- Left side of an open nine-unit, 10-inch rack; holds the gear at front and rear, 300 N in all.
- Datum: centre of its outer face; x toward the gear, y rearward, z up.
- Gear: M6 cage nuts in 9.5 mm finished squares, centred at x = 20.58. Units of 44.45 mm start at z = -200.03, with holes at 6.35, 22.225 and 38.1 mm. Gear bodies begin at x = 27.7. Fitters must see where units start.
- Covers enclose both ends: inner faces z = ±226.5, y = ±149, x = -0.16, with a 10 mm chamfer along the front.
- M5 screws from outside need threads here: side y = -80 and 90, z = ±215; front and rear x = 13.84, z = ±209.5; top x = 16.84, y = -55 and 65, lifting 165 N each; bottom x = 13.84, y = ±100, up to 196 N each.
- Gear gives off 80 W; no fan. Cables are tied alongside.
- 3,000 a year, indoors.

One sheet can be wall, rails and end flanges at once, so the gear's weight crosses no joint on its way down. I use 1.5 mm DC01 steel, turret-punched, folded four times and powder coated.

The rails are 27.1 mm wide. That clears the gear by 0.6 mm and leaves a 1.7 mm web beside the squares, which are punched 9.7 mm to allow for the coat. The sheet would hold fewer than two M5 threads, so it has twelve 6.4 mm holes for self-clinching nuts.

The panel is 297.5 mm deep, which leaves 0.25 mm at each end to slide into the covers. Rails and flanges stop 9.5 mm short of the corners, clear of the front chamfers.

Lines 0.2 mm deep on the front rail mark the top of each unit, and a small notch marks each middle hole. The wall has 27 level and 96 upright slots, 4 mm wide, for air and cable ties.

The part in FreeCAD (millimetres):

```python
"""Left panel. The wall's outer face on x = 0, centred; rails and flanges toward +x."""

import FreeCAD as App
import Part
from FreeCAD import Vector

WIDTH, DEPTH, HEIGHT = 280, 300, 455
COAT = 0.08  # powder on every face of the trays and panels; the sizes are those of the bare sheet
UNIT, UNITS, UNIT_HOLES = 44.45, 9, (6.35, 22.225, 38.1)
HOLE_SPAN, OPENING, SQUARE = 236.525, 223.5, 9.7  # coated, the squares are 9.5, and gear 222.25 wide passes with 1 to spare
NOTCH_D = 2  # marks the middle hole of each unit
TICK_L, TICK_W, TICK_DEPTH, TICK_X = 15, 0.8, 0.2, 120.5  # a line at the top of each unit
TRAY_T = 1
SKIRT = 25
CHAMFER = 10
DECK_Y = CHAMFER / 2  # the middle of the deck
PANEL_T, PANEL_R = 1.5, 1.5
PANEL_BEND = PANEL_R + PANEL_T
PANEL_PLAY = 0.25  # at each rail: two coats, and 0.1 to slide in
PANEL_X = WIDTH / 2 - TRAY_T - 2 * COAT  # wall and side skirt lie coat on coat
PANEL_D, PANEL_H = DEPTH - 2 * (TRAY_T + PANEL_PLAY), HEIGHT - 2 * TRAY_T
FLANGE = PANEL_X - OPENING / 2  # rails and flanges alike
CORNER = 9.5  # rails and flanges stop short of the trays' chamfer
SLOT_W, LEVEL_L, UPRIGHT_L, UPRIGHT_PITCH, UPRIGHTS = 4, 50, 25, 14.5, 4
FIELD_PITCH_Y, FIELD_PITCH_Z, FIELD_COLUMNS, FIELD_ROWS, FIELD_Z = 60, 40, 3, 8, 6.5
SHANK_D = 6.4
SIDE_SCREW_SPAN, SIDE_SCREW_Z = 170, SKIRT / 2
END_SCREW_X, END_SCREW_Z = 125, 18
HANDLE_L = 140
HANDLE_X = 122
LEG = 20
HANDLE_SPAN = HANDLE_L - LEG
FOOT_X = 125
FOOT_Y = 100
SIDES = (-1, 1)
UP, DOWN = Vector(0, 0, 1), Vector(0, 0, -1)
UNIT_Z = [(n - UNITS / 2) * UNIT for n in range(UNITS)]  # each unit's lower edge, from the middle
SIDE_SCREW_Y = [DECK_Y + s * SIDE_SCREW_SPAN / 2 for s in SIDES]
HANDLE_SCREWS = [(s * HANDLE_X, DECK_Y + e * HANDLE_SPAN / 2) for s in SIDES for e in SIDES]
FEET = [(s * FOOT_X, e * FOOT_Y) for s in SIDES for e in SIDES]
CLINCHES = [(Vector(0, y, e * (HEIGHT / 2 - SIDE_SCREW_Z)), Vector(1, 0, 0)) for y in SIDE_SCREW_Y for e in SIDES]
CLINCHES += [(Vector(PANEL_X - END_SCREW_X, s * PANEL_D / 2, e * (HEIGHT / 2 - END_SCREW_Z)), Vector(0, -s, 0)) for s in SIDES for e in SIDES]
CLINCHES += [(Vector(PANEL_X + x, y, PANEL_H / 2), DOWN) for x, y in HANDLE_SCREWS if x < 0]
CLINCHES += [(Vector(PANEL_X + x, y, -PANEL_H / 2), UP) for x, y in FEET if x < 0]  # the holes in the bottom flange


def rounded(x, w, r, length):
    """A block from x to the flange's edge, w to each side, its two upright edges at x rounded."""
    box = Part.makeBox(FLANGE - x, 2 * w, length, Vector(x, -w, -length / 2))
    edges = [e for e in box.Edges if abs(e.CenterOfMass.x - x) < 1e-6 and abs(e.CenterOfMass.z) < 1e-6]
    return box.makeFillet(r, edges)


def folded(w, t, r, length):
    """A strip folded into a channel along z, w from its middle to each outer side; centred on the XY plane."""
    return rounded(0, w, r + t, length).cut(rounded(t, w - t, r, length))


def slot(length):
    """A cutter for a vent slot through the wall, lying along y; centred."""
    r = SLOT_W / 2
    a = length / 2 - r
    outline = [
        Part.Arc(Vector(0, a, -r), Vector(0, a + r, 0), Vector(0, a, r)),
        Part.LineSegment(Vector(0, a, r), Vector(0, -a, r)),
        Part.Arc(Vector(0, -a, r), Vector(0, -a - r, 0), Vector(0, -a, -r)),
        Part.LineSegment(Vector(0, -a, -r), Vector(0, a, -r)),
    ]
    return Part.Face(Part.Wire([g.toShape() for g in outline])).extrude(Vector(PANEL_T, 0, 0))


def spread(count, pitch):
    """Evenly spaced positions about 0."""
    return [(n - (count - 1) / 2) * pitch for n in range(count)]


d, h = PANEL_D / 2, PANEL_H / 2
hole_x = PANEL_X - HOLE_SPAN / 2

# Wall, rails, and top and bottom flanges
wall = Part.makeBox(
    PANEL_T, PANEL_D - 2 * PANEL_BEND, PANEL_H - 2 * PANEL_BEND, Vector(0, PANEL_BEND - d, PANEL_BEND - h)
)
wall = wall.makeChamfer(
    CORNER - PANEL_BEND, [e for e in wall.Edges if abs(e.CenterOfMass.x - PANEL_T / 2) < 1e-6]
)
rails = folded(d, PANEL_T, PANEL_R, PANEL_H - 2 * CORNER)
flanges = folded(h, PANEL_T, PANEL_R, PANEL_D - 2 * CORNER).rotated(Vector(0, 0, 0), Vector(1, 0, 0), 90)
part = wall.fuse(rails).fuse(flanges).removeSplitter()

# Holes for the clinch nuts
part = part.cut([Part.makeCylinder(SHANK_D / 2, PANEL_T, at, way) for at, way in CLINCHES])

# Unit lines on the front rail
part = part.cut([
    Part.makeBox(TICK_L, TICK_DEPTH, TICK_W, Vector(PANEL_X - TICK_X - TICK_L / 2, -d, z + UNIT - TICK_W / 2))
    for z in UNIT_Z
])

# Cage nut holes in both rails
part = part.cut([
    Part.makeBox(SQUARE, 2 * d, SQUARE, Vector(hole_x - SQUARE / 2, -d, z + up - SQUARE / 2))
    for z in UNIT_Z for up in UNIT_HOLES
])
part = part.cut([
    Part.makeCylinder(NOTCH_D / 2, 2 * d, Vector(hole_x - SQUARE / 2, -d, z + UNIT / 2), Vector(0, 1, 0))
    for z in UNIT_Z
])

# Vent field
level = slot(LEVEL_L)
upright = slot(UPRIGHT_L).rotated(Vector(0, 0, 0), Vector(1, 0, 0), 90)
part = part.cut([
    level.translated(Vector(0, y, FIELD_Z + z))
    for y in spread(FIELD_COLUMNS, FIELD_PITCH_Y)
    for z in spread(FIELD_ROWS + 1, FIELD_PITCH_Z)
])
part = part.cut([
    upright.translated(Vector(0, y + across, FIELD_Z + z))
    for across in spread(UPRIGHTS, UPRIGHT_PITCH)
    for y in spread(FIELD_COLUMNS, FIELD_PITCH_Y)
    for z in spread(FIELD_ROWS, FIELD_PITCH_Z)
])

result = part.removeSplitter()
Part.show(result)
```
